- Job: keeps two steel leaf springs 3 mm apart where they are bolted together at the ankle of a prosthetic foot.
- Datum: the upper bolt's centre, with "down" along the leaves.
- Both leaves are 46 mm wide, with a rounded head that ends 15.5 mm above the datum. They have 8.2 mm holes at 0 and 25 mm down.
- The leaves must be gripped over their full width as far as 40 mm down, where they start to flex.
- Each leaf is open on both sides of a 15 mm middle strip, from about 8 mm above the datum to 22 mm below it, inside a 3 mm rim.
- Load: up to 12 kN from each bolt.
- Wet use; 200 a year.

This is a flat piece in pure compression. Steel would do, but weighs nearly three times as much on the end of a leg. I cut it from 3 mm 6061 sheet, which gives the gap with no machining of the faces.

The outline follows the leaves and ends square at 40 mm, so both start to flex along one straight line. Where the leaves are open, metal would clamp nothing, so the spacer has the same two windows. About 1,500 mm² of land remains: 24,000 N / 1,500 mm² = 16 MPa, far below the alloy's yield.

The two 8.2 mm holes are drilled after the laser, because they locate the stack on its bolts. Tumbling takes off the burrs, which would otherwise mark the springs, and paint protects the visible edge.

CAD program (CadQuery, mm):

```python
"""Middle spacer."""

import math
import cadquery as cq

LEAF_W = 46
MIDDLE_T = 3
BOLT_PITCH = 25
BOLT_HOLE = 8.2
LEAF_HEAD, LEAF_NOSE = 15.5, 34  # a leaf's top beyond the upper bolt; length of its rounding
WINDOW_RIM, WINDOW_SPINE, WINDOW_END, WINDOW_R = 3, 15, 22, 2  # lightening windows inside the stack, where it hardly bends
SPACER_END = 40  # below the upper bolt

BOLTS = [(0, 0), (0, -BOLT_PITCH)]


def nose_arcs(width, length):
    """A round end as three arcs: the radius of the tip, and the tip's half angle."""
    half = width / 2
    tip = 0.72 * half
    flank = ((length - tip) ** 2 + half ** 2 - tip ** 2) / (2 * (half - tip))
    return tip, math.atan2(flank - half, length - tip)


def tongue(width, tip_y, nose, back_y):
    """A strip from back_y to a round end at tip_y."""
    tip, angle = nose_arcs(width, nose)
    half, shoulder = width / 2, tip_y - nose
    x, y = tip * math.sin(angle), tip_y - tip + tip * math.cos(angle)
    return (
        cq.Workplane("XY")
        .moveTo(-half, back_y)
        .lineTo(half, back_y)
        .lineTo(half, shoulder)
        .tangentArcPoint((x, y), relative=False)
        .tangentArcPoint((-x, y), relative=False)
        .tangentArcPoint((-half, shoulder), relative=False)
        .close()
        .extrude(MIDDLE_T)
    )


windows = (
    tongue(LEAF_W - 2 * WINDOW_RIM, LEAF_HEAD - WINDOW_RIM, LEAF_NOSE - WINDOW_RIM, -SPACER_END)
    .intersect(cq.Workplane("XY").rect(LEAF_W, 2 * WINDOW_END).extrude(MIDDLE_T))
    .cut(cq.Workplane("XY").rect(WINDOW_SPINE, 2 * WINDOW_END).extrude(MIDDLE_T))
    .edges("|Z")
    .filter(lambda e: abs(e.Center().x) < WINDOW_SPINE / 2 + 0.01 or e.Center().y < 0.01 - WINDOW_END)
    .fillet(WINDOW_R)
)

bolt_holes = cq.Workplane("XY").pushPoints(BOLTS).circle(BOLT_HOLE / 2).extrude(MIDDLE_T)

result = tongue(LEAF_W, LEAF_HEAD, LEAF_NOSE, -SPACER_END).cut(bolt_holes).cut(windows)
```
